Two arms of a scissor lift cross side by side and turn on this pin, each through 39° and in opposite directions, for at least 12,000 height changes. Each arm is 26 mm wide over its bearing flanges, which are 15 mm across. The bearings have an 8.05 mm bore, and a 0.5 mm shim lies between the arms. The arms' middles are 26.7 mm apart.

The pin passes 1,940 N from one arm to the other, and 3,400 N when someone leans on the top. It must not bend. The joint has to stay free, with as little side play as will do that, and must never loosen or tighten as the arms turn. It has to go in from one side. Two per product make 60,000 a year.

A plain bolt either pinches the arms or relies on a loose nut. I use a shoulder bolt: a 7.95 mm journal for the bearings, then an M6 thread whose lock nut and washer pull up hard against the shoulder.

The journal is 54.5 mm long. Arms and shim take 52.5 mm, and a 1.6 mm washer under the head, which at 14 mm is narrower than the flanges, leaves 0.4 mm of play.

For bending I take the force at the arms' middles: 1,940 N × 13.35 mm = 26 N m, or 525 MPa on the journal. The lean brings that to about 920 MPa. Only hardened steel stands it, so the bolt is 23MnB4, cold headed, thread rolled and hardened to class 10.9, with 940 MPa at yield. That leaves almost nothing beyond the lean. Zinc plating keeps off rust. The short neck beside the thread lies outside the arms, where there is no bending.

The part in CadQuery (millimetres):

```python
"""Centre bolt."""

import math

import cadquery as cq

PLAY = 0.2
PIN_D = 7.95
THREAD_D, THREAD_PITCH, THREAD_L, WASHER = 6, 1, 11, 1.6
NECK_D = THREAD_D - 0.65 * THREAD_PITCH
BUTTON_HEADS = {5: (9.5, 2.75, 3), 6: (10.5, 3.3, 4), 8: (14, 4.4, 5)}  # ISO 7380: across, high, key
BUSH_FLANGE = 1
SHIM = 0.5
SLEEVE_L = 24
BUSHED_W = SLEEVE_L + 2 * BUSH_FLANGE
INNER_Y = 74
OUTER_Y = INNER_Y + BUSHED_W + SHIM + PLAY
STACK = (OUTER_Y - INNER_Y + BUSHED_W) / 2  # from the middle of a crossing to its outer bush flanges
CENTRE_JOURNAL = WASHER + 2 * STACK + PLAY


def outline(corners):
    """A polygon through (x, y, corner radius)."""
    points = [c[:2] for c in corners]
    sketch = cq.Sketch().polygon(points + points[:1])
    for x, y, radius in corners:
        if radius:
            sketch = sketch.vertices(cq.selectors.NearestToPointSelector((x, y, 0))).fillet(radius).reset()
    return sketch


def journal(d, length):
    """Half the section of a journal below z = 0, from the tip of its thread over neck and shoulder."""
    tip, neck = -length - THREAD_L, -length - THREAD_PITCH
    return [(0, tip, 0), (THREAD_D / 2, tip, 0), (THREAD_D / 2, neck, 0), (NECK_D / 2, neck, 0), (NECK_D / 2, -length, 0), (d / 2, -length, 0), (d / 2, 0, 0)]


def button_head(size):
    head_d, head_h, _ = BUTTON_HEADS[size]
    return [(head_d / 2, 0, 0), (head_d / 2, 0.4 * head_h, 0.4 * head_h), (0.32 * head_d, head_h, 0.4 * head_h), (0, head_h, 0)]


size = 8
shank = journal(PIN_D, CENTRE_JOURNAL)

_, head_h, key = BUTTON_HEADS[size]
socket = (
    cq.Workplane("XY", origin=(0, 0, head_h))
    .polygon(6, key / math.cos(math.pi / 6))
    .extrude(-0.6 * head_h)
)
screw = (
    cq.Workplane("XZ")
    .placeSketch(outline(shank + button_head(size)))
    .revolve(360, (0, 0, 0), (0, 1, 0))
    .cut(socket)
)

result = screw
```
